A rack-mount audio unit of up to 4.5 kg also stands on a desk, on four of these. We need 16,000 a year.
- Each sits at a 4.5 mm round hole in a painted steel floor, 1 mm thick.
- The front panel's lower edge hangs 2.8 mm below the floor's underside, and must stay about 2 mm off the desk.
- Before the unit goes into a rack, the user takes the feet off by hand, from below and without a tool, and may put them back later.
- Above the floor, 4 mm is free.
- They must not slide or mark the desk.

Grip on the desk and removal by hand both point to rubber, moulded in one piece with its own fastening. A screw or a rivet would need a tool.

The pad is 20 x 20 mm and 5 mm high, which leaves 2.2 mm under the panel's edge. A quarter of 4.5 kg is 11 N, only 0.03 MPa on 400 mm², so the pad hardly sinks.

A 4.5 mm stem, as long as the floor is thick, fills the hole. Above it sits a conical head, 5.7 mm at the base and 3.5 mm at the tip. The tip enters the hole easily, and the base overlaps the edge by 0.6 mm all round. That holds the foot when the unit is lifted, yet rubber gives enough to be pulled back through. The same softness lets the head strip out of a plain cavity, with no slides. The head is 3 mm high, inside the free 4 mm.

CAD program (FreeCAD, mm):

```python
"""Foot. Its head is pushed through the floor, and is pulled out again, by hand."""

import math

import FreeCAD as App
import Part
from FreeCAD import Vector

T = 1
FOOT, FOOT_H, SOFT_R = 20, 5, 3  # the feet pull out for a rack; all else stays within the rack unit's 44.45
STEM_D, STEM_HEAD = 4.5, (5.7, 3.5, 3)  # a foot's stem, and its barbed head: base, tip, height
DRAFT = 1

Z = Vector(0, 0, 1)

base, tip, height = STEM_HEAD
stem = Part.makeCylinder(STEM_D / 2, T)
head = Part.makeCone(base / 2, tip / 2, height, Vector(0, 0, T))

# two crossed slabs with drafted ends, and a quarter cone in each corner
inset = FOOT_H * math.tan(math.radians(DRAFT))
half = FOOT / 2
flat = half - SOFT_R
profile = Part.makePolygon([
    Vector(-half, -flat, 0),
    Vector(half, -flat, 0),
    Vector(half - inset, -flat, -FOOT_H),
    Vector(-half + inset, -flat, -FOOT_H),
    Vector(-half, -flat, 0),
])
slab = Part.Face(profile).extrude(Vector(0, 2 * flat, 0))
corner = Part.makeCone(SOFT_R - inset, SOFT_R, FOOT_H, Vector(flat, flat, -FOOT_H), Z, 90)
corners = [corner.rotated(Vector(0, 0, 0), Z, angle) for angle in (0, 90, 180, 270)]

foot = slab.multiFuse([slab.rotated(Vector(0, 0, 0), Z, 90), *corners, stem, head]).removeSplitter()

result = foot
Part.show(result)
```
